Design the lower half of a drive's gearbox for a floor robot. It carries the motor and gears, and the robot's front rests through it on a swivel. Datum: the swivel's axis at floor level; the motor lies toward +x.

- Base: three posts at (-33, 0) and (36, ±19), tops at z = 32, round a well 46.4 mm wide.
- Swivel: an 8 mm journal enters from below up to z = 38. A 12.5 mm washer bears upward at z = 32 with 3.6 N.
- An output gear, 22 mm across, turns on the same axis from z = 38.2.
- Two gears run on fixed 2 x 18 mm pins at x = 14.5 and 27.2. Their lower faces are at z = 38.2 and 42.7. The second is a crown gear, which the motor's pinion drives from above.
- Motor: axis along x at z = 50.8, front face at x = 42.2, can 23.8 x 26.9 mm, round bosses of 6.15 mm in front and 8.5 mm at the rear, two tags at the rear, 18.8 mm apart.
- The lid meets this half at z = 50.8, with holes at (-19, 0) and (56, ±19).
- 100,000 a year.

The lid meets this half at the motor's axis. Every seat for the motor is then a half round that opens upward, and the ABS moulding needs no slides.

The floor is 1.8 mm thick and lies on the three posts, with a spigot of 46.1 mm that centres it in the well. A boss on the floor gives the journal a bearing of 8.25 mm bore and 5.8 mm length. The washer runs on the floor's underside.

Two more bosses hold the pins in 2.04 mm bores. Their tops carry the gears: the one at 27.2 mm stands right at its gear's face and sets the depth of mesh.

Two cross ribs, bored 0.06 mm under the can's size, grip the motor. Notches take its tags and keep it from turning. The post at x = -33 stands far out, so two 7 mm high ribs stiffen the ear that reaches it.

The part in CadQuery (millimetres):

```python
"""Gearbox."""

from math import radians, tan
import cadquery as cq

WALL = 2
INNER_WALL = 1.8
THIN_WALL = 1.5
DRAFT, RIB_DRAFT = 1, 0.6
SCREW_L = 8
PILOT_D = 2.1
CLEAR_D = 2.9
POST_D = 5.6
POST_CORE = 3.2
CAN_D = 23.8
CAN_L = 26.9
NOSE_L = 3.3
BOSS_D = 6.15
TAIL_D = 8.5
TAG_SPAN = 18.8
TAG_W = 2.9
WELL_D = 47
PIN_D = 2
RUN = 0.25
SWIVEL_TOP = 30.8
WASHER_T = 1.2
JOURNAL_D, JOURNAL_TOP = 8, 38
BOX_Z = SWIVEL_TOP + WASHER_T
BOX_FLOOR, BOX_HALF = BOX_Z + INNER_WALL, 12.6
MIDDLE_STAGE = (0.6, 10, 32)
OUTPUT_STAGE = (0.8, 10, 26)
CENTRE_PLAY = 0.1
MIDDLE_X = OUTPUT_STAGE[0] * sum(OUTPUT_STAGE[1:]) / 2 + CENTRE_PLAY
CROWN_X = MIDDLE_X + MIDDLE_STAGE[0] * sum(MIDDLE_STAGE[1:]) / 2 + CENTRE_PLAY
OUTPUT_Z = 38.5
MIDDLE_Z = 43
MOTOR_X = CROWN_X + 15
MOTOR_Z = 50.8
BOX_POSTS = [(-33, 0), (36, 19), (36, -19)]
BOX_SCREWS = [(-19, 0), (56, 19), (56, -19)]


def lean(height, draft=DRAFT):
    """How far a drafted face moves over a height."""
    return height * tan(radians(draft))


def rib(x0, x1, y0, y1, z0, z1):
    """A rectangular block that narrows by the draft from z0 to z1."""
    return (
        cq.Workplane("XY", origin=((x0 + x1) / 2, (y0 + y1) / 2, z0))
        .rect(abs(x1 - x0), abs(y1 - y0))
        .extrude(z1 - z0, taper=RIB_DRAFT)
    )


def peg(spots, z0, z1, d, draft=DRAFT):
    """Round pins or holes, d across at z0, that narrow toward z1."""
    height = abs(z1 - z0)
    start, way = cq.Vector(0, 0, z0), cq.Vector(0, 0, 1 if z1 > z0 else -1)
    if draft:
        pin = cq.Solid.makeCone(d / 2, d / 2 - lean(height, draft), height, start, way)
    else:
        pin = cq.Solid.makeCylinder(d / 2, height, start, way)
    return cq.Workplane("XY").pushPoints(spots).eachpoint(lambda loc: pin.moved(loc))


def bore(body, spots, z0, z1, d, lead=0.3, draft=0):
    """Holes that open at z0 with a lead-in; short seats have no draft."""
    past = lead + (0.1 if draft else 0)
    return body.cut(peg(spots, z0, z1, d, draft)).cut(
        peg(spots, z0, z0 + (past if z1 > z0 else -past), d + 2 * lead, 45)
    )


def pilot(body, spots, z0, z1):
    """Holes for tapping screws."""
    return bore(body, spots, z0, z1, PILOT_D, draft=RIB_DRAFT)


def rod(d, x0, x1, z):
    """A level cylinder at height z, along x."""
    return cq.Workplane("YZ", origin=(x0, 0, z)).circle(d / 2).extrude(x1 - x0)


def post(spots, foot, top):
    return peg(spots, foot, top, POST_D + 2 * lean(top - foot, RIB_DRAFT), RIB_DRAFT)


BOX_END, GEAR_PINS = MOTOR_X + CAN_L + 0.1, [(MIDDLE_X, 0), (CROWN_X, 0)]
CRADLES, PIN_Z = (MOTOR_X + 7, MOTOR_X + 21), BOX_FLOOR + 1.5


def box_plan(z, grow=0):
    half, end, r = BOX_HALF + grow, BOX_END + grow, 0.5 + grow
    return (
        cq.Workplane("XY", origin=(0, 0, z))
        .moveTo(0, -half)
        .lineTo(end - r, -half)
        .tangentArcPoint((r, r))
        .lineTo(end, half - r)
        .tangentArcPoint((-r, r))
        .lineTo(0, half)
        .threePointArc((-half, 0), (0, -half))
        .close()
    )


def motor_seat(body):
    """Cuts the half seats that hold the drive motor; its tags lie in notches and keep it from turning."""
    tags = (
        cq.Workplane("XY", origin=(BOX_END + 1, 0, MOTOR_Z))
        .pushPoints([(0, s * TAG_SPAN / 2) for s in (1, -1)])
        .box(4, 1.2, TAG_W + 0.4)
    )
    return (
        body.cut(rod(BOSS_D + 0.1, MOTOR_X - 2.5, MOTOR_X + 1, MOTOR_Z))
        .cut(rod(CAN_D - 0.06, MOTOR_X + NOSE_L, BOX_END - 0.5, MOTOR_Z))
        .cut(rod(TAIL_D + 0.2, BOX_END - 1, BOX_END + 3, MOTOR_Z))
        .cut(tags)
    )


body = cq.Workplane("XY", origin=(0, 0, BOX_Z)).circle(WELL_D / 2 + INNER_WALL).extrude(INNER_WALL)
body = body.union(box_plan(BOX_Z, WALL + 0.2).extrude(INNER_WALL))
for x, y in BOX_POSTS + BOX_SCREWS[1:]:
    centre = (x, y * 0.7) if y else (x * 0.75, 0)
    length = 2 * (abs(y) * 0.3 if y else abs(x) * 0.25) + 8.4
    body = body.union(
        cq.Workplane("XY", origin=(*centre, BOX_Z))
        .slot2D(length, 8.4, 90 if y else 0)
        .extrude(INNER_WALL)
    )

# spigot in the base's well
spigot = (
    cq.Workplane("XZ")
    .polyline([
        (WELL_D / 2 - 1.7, BOX_Z),
        (WELL_D / 2 - 0.45, BOX_Z),
        (WELL_D / 2 - 0.45, BOX_Z - 0.6),
        (WELL_D / 2 - 0.7, BOX_Z - 0.9),
        (WELL_D / 2 - 1.7, BOX_Z - 0.9),
    ])
    .close()
    .revolve(360, (0, 0, 0), (0, 1, 0))
)
body = body.union(spigot)

body = body.union(box_plan(BOX_FLOOR, 1.7).extrude(MOTOR_Z - BOX_FLOOR, taper=RIB_DRAFT))
body = body.union(post(BOX_SCREWS, BOX_FLOOR, MOTOR_Z))
for x, y in BOX_SCREWS:
    sides = (x - 0.7, x + 0.7, 0, y) if y else (x, 0, -0.7, 0.7)
    body = body.union(rib(*sides, BOX_FLOOR, MOTOR_Z - 1))
for s in (1, -1):  # two ribs stiffen the long ear, which carries the load on the swivel
    body = body.union(rib(BOX_POSTS[0][0] - 0.5, 0, s * 2.75, s * 4.1, BOX_FLOOR, BOX_FLOOR + 7))
body = body.cut(box_plan(MOTOR_Z).extrude(BOX_FLOOR - MOTOR_Z, taper=RIB_DRAFT))
for x in (MOTOR_X - 0.85, *CRADLES):
    body = body.union(rib(x - 0.9, x + 0.9, -BOX_HALF - 0.5, BOX_HALF + 0.5, BOX_FLOOR, MOTOR_Z))
body = motor_seat(body)

body = body.union(peg([(0, 0)], BOX_FLOOR, JOURNAL_TOP - 0.2, JOURNAL_D + 3.6))
body = bore(body, [(0, 0)], BOX_Z, JOURNAL_TOP, JOURNAL_D + RUN, 0.4, RIB_DRAFT)
for pin, top in zip(GEAR_PINS, (OUTPUT_Z - 0.4, MIDDLE_Z - 0.3)):  # the crown rests on its boss at full depth of mesh
    body = body.union(peg([pin], BOX_FLOOR, top, 5))
    body = bore(body, [pin], top, PIN_Z, PIN_D + 0.04)
body = pilot(body, BOX_SCREWS, MOTOR_Z, MOTOR_Z - SCREW_L)
body = body.cut(peg(BOX_SCREWS, BOX_Z, MOTOR_Z - SCREW_L - THIN_WALL, POST_CORE))
body = body.cut(peg(BOX_POSTS, BOX_Z, BOX_FLOOR, CLEAR_D, 0))

result = body
```
